- Carries a laser distance sensor beside a robot gripper, far enough out for its beam to miss the open fingers.
- Datum: gripper centre line at its mounting face; x sideways, z toward the fingertips.
- Gripper side: flat face at x = 28, with two M4 threads 7.5 deep at y = ±7, z = 29. Above z = 44 the gripper widens to x = 39.
- Sensor: 20 × 24 × 38 mm, 30 g. Its back is at x = 68, from z = 9 to 47, with two through holes in line with the threads. Screw heads bear 14 in front of its back.
- A 3 mm cable runs along y at x = 34, z = 14, and must stay free. The mounting plate below reaches x = 31 and z = 8.
- Aim must not shift as the arm accelerates. Workshop air; 200 a year.

The sensor needs a stiff 40 mm standoff with a cable passage under it. Bent sheet would be lighter but could spring and shift the aim. At 200 a year I mill a solid L from 6061 on its side, so one outline makes the whole shape, and anodise it.

The upper bridge runs from x = 28 to the sensor. It is 14 high and 24 wide, like the sensor, and its top at z = 36 stays 8 below the gripper's wider part. The leg behind the sensor begins at x = 46 and goes down to z = 1. Between leg and gripper the cable has an 18 mm wide passage. A 6 mm radius strengthens the inner corner and suits the cutter.

Two 4.5 holes go straight through. One pair of M4 × 60 screws then clamps sensor, bracket and gripper: 14 + 40 leaves 6 mm in the thread. No second set of threads is needed.

The model, in CadQuery:

```python
"""Sensor bracket."""

import cadquery as cq

CLEAR = {3: 3.4, 4: 4.5, 5: 5.5, 6: 6.6, 8: 9, 10: 11}
BODY_NECK = 56
BRACKET_W, BRACKET_KNEE, BRACKET_END, BRACKET_LOW, BRACKET_TOP, BRACKET_BRIDGE = 24, 46, 68, 1, 36, 14
BRACKET_SCREW_Y, BRACKET_SCREW_Z = 7, BRACKET_TOP - BRACKET_BRIDGE / 2

BRACKET_OUTLINE = [(BODY_NECK / 2, BRACKET_TOP), (BODY_NECK / 2, BRACKET_TOP - BRACKET_BRIDGE), (BRACKET_KNEE, BRACKET_TOP - BRACKET_BRIDGE),
                   (BRACKET_KNEE, BRACKET_LOW), (BRACKET_END, BRACKET_LOW), (BRACKET_END, BRACKET_TOP)]
BRACKET_FILLET = 6

knee = cq.selectors.NearestToPointSelector((BRACKET_KNEE, 0, BRACKET_TOP - BRACKET_BRIDGE))

bracket = (
    cq.Workplane("XZ")
    .polyline(BRACKET_OUTLINE)
    .close()
    .extrude(BRACKET_W / 2, both=True)
    .edges("|Y")
    .edges(knee)
    .fillet(BRACKET_FILLET)
    .faces(">X")
    .workplane(origin=(BRACKET_END, 0, BRACKET_SCREW_Z))
    .pushPoints([(side * BRACKET_SCREW_Y, 0) for side in (1, -1)])
    .hole(CLEAR[4])
)

result = bracket
```
